An electronic controller rides on a felling head, under a sheet cover that keeps off branches but not water. Its milled aluminium case needs a lid. Datum: the centre of the case's top face.

- The top face measures 142 by 204 mm.
- Twelve M4 threads, 9 mm deep: at x ±66.5 with y ±34.5 and ±90, and at x ±27 with y ±97.5.
- A rubber gasket, 2 mm thick, lies in a rebate 1.6 mm deep round a pocket of 114 by 176 mm. The lid must squeeze it down flush with the case's top face.
- The screws are M4 × 10 socket heads.
- Shaking from the saw and the feed, spray, -30 to 50 °C.
- It is opened only for repair; 300 a year.

The lid only has to stay flat between its screws, which are at most 69 mm apart. A 3 mm sheet of 5052-H32 does that. Being aluminium like the case, it expands with it from -30 to 50 °C and makes no corroding pair in the wet. It is laser cut.

The underside is plain. The lid seats metal to metal on the case, so the rebate alone sets the gasket's squeeze, 0.4 mm of 2 mm, however hard the screws are tightened.

At 3 mm thick it leaves 7 mm of an M4 × 10 screw in the thread. The twelve holes are 4.5 mm, which takes up small errors between lid and case.

The outline is 144 by 206 mm, 1 mm over the case all round. That edge gives a blade something to lift when the gasket sticks. The corners are rounded by 2 mm.

The model, in CadQuery:

```python
"""Controller lid."""

import cadquery as cq

SIDES = (-1, 1)
SHEET_T = 3
CLEAR = {3: 3.4, 4: 4.5, 5: 5.5, 6: 6.6, 8: 9, 10: 11, 12: 13.5, 16: 17.5}
CASE_W = 142
CASE_L = 204
LID_EDGE = 4.5
LID_SCREWS = [(s * (CASE_W / 2 - LID_EDGE), t * y) for s in SIDES for t in SIDES
    for y in (34.5, 90)] + [(s * 27, t * (CASE_L / 2 - LID_EDGE)) for s in SIDES for t in SIDES]


def make_controller_lid():
    return (
        cq.Workplane("XY")
        .rect(CASE_W + 2, CASE_L + 2)
        .extrude(SHEET_T)
        .edges("|Z")
        .fillet(2)
        .faces(">Z")
        .workplane(origin=(0, 0, SHEET_T))
        .pushPoints(LID_SCREWS)
        .hole(CLEAR[4])
    )


result = make_controller_lid()
```
